Students will reach over this robot with screwdrivers, and the controller's chips are on its top board. Please cover them.

Measure x from the board's centreline and y back from its front edge. The board is 64 mm wide, 98 long and 1.6 thick. Keep a space of 45 × 40 mm, 12 mm high, free above it, centred on x = −5, y = 48. Connectors along the right side begin at x = 23.6 and must stay reachable. Mounting screws sit at x = ±27, y = 5 and 93. Tether wires cross over the chips, 20 mm or more above the board, and then dip to its front edge.

You may have holes in the board where you like, outside the chip area, and its underside can be reached before it is mounted. There's no load beyond a hand or a dropped tool. Just one a year.

A single cover a year rules out any tool, so this is a printed PA12 box, open below, with 1.2 mm walls.

It measures 51 × 62 mm and is centred over the chips. The right wall ends at x = 20.5, 3 mm short of the connectors, and front and back stay clear of the mounting screws. At 16 mm high it has 14.8 mm inside, above the 12 asked for, and passes under the tether wires. The upright corners have 8 mm radii and the top edge 4 mm, so wires slide over it instead of catching.

Fastening comes from below, which leaves the top plain. Four 6.5 mm bosses stand in the corners, 19.5 and 25 mm from the centre, outside the chip space. They run up into the roof and so prop it as well. Their 2.3 mm pilots, 10 mm deep, take 2.9 × 9.5 tapping screws through the board, with about 8 mm of grip.

The part in build123d (millimetres):

```python
"""Controller cover, standing on the board's top face at z = 0. The origin is on the board's centreline, 75 mm behind its front edge; y runs back."""

from build123d import *

TAPPING_PILOT = 2.3  # for ST2.9 in PA12
BOSS_D = 6.5
BOSS_L = 10
COVER_AT, COVER_SIZE, COVER_H = (-5, -27), (51, 62), 16
COVER_R, COVER_EDGE, COVER_WALL = 8, 4, 1.2
COVER_SCREWS = [(COVER_AT[0] + a * (COVER_SIZE[0] / 2 - 6), COVER_AT[1] + b * (COVER_SIZE[1] / 2 - 6)) for a in (-1, 1) for b in (-1, 1)]
UP = (Align.CENTER, Align.CENTER, Align.MIN)

with BuildPart() as cover:
    with BuildSketch():
        with Locations(COVER_AT):
            RectangleRounded(*COVER_SIZE, COVER_R)
    extrude(amount=COVER_H)
    fillet(cover.edges().group_by(Axis.Z)[-1], COVER_EDGE)
    offset(amount=-COVER_WALL, openings=cover.faces().sort_by(Axis.Z)[0])
    with Locations(*COVER_SCREWS):
        Cylinder(BOSS_D / 2, COVER_H - 1, align=UP)
        Cylinder(TAPPING_PILOT / 2, BOSS_L, align=UP, mode=Mode.SUBTRACT)

result = cover.part
```
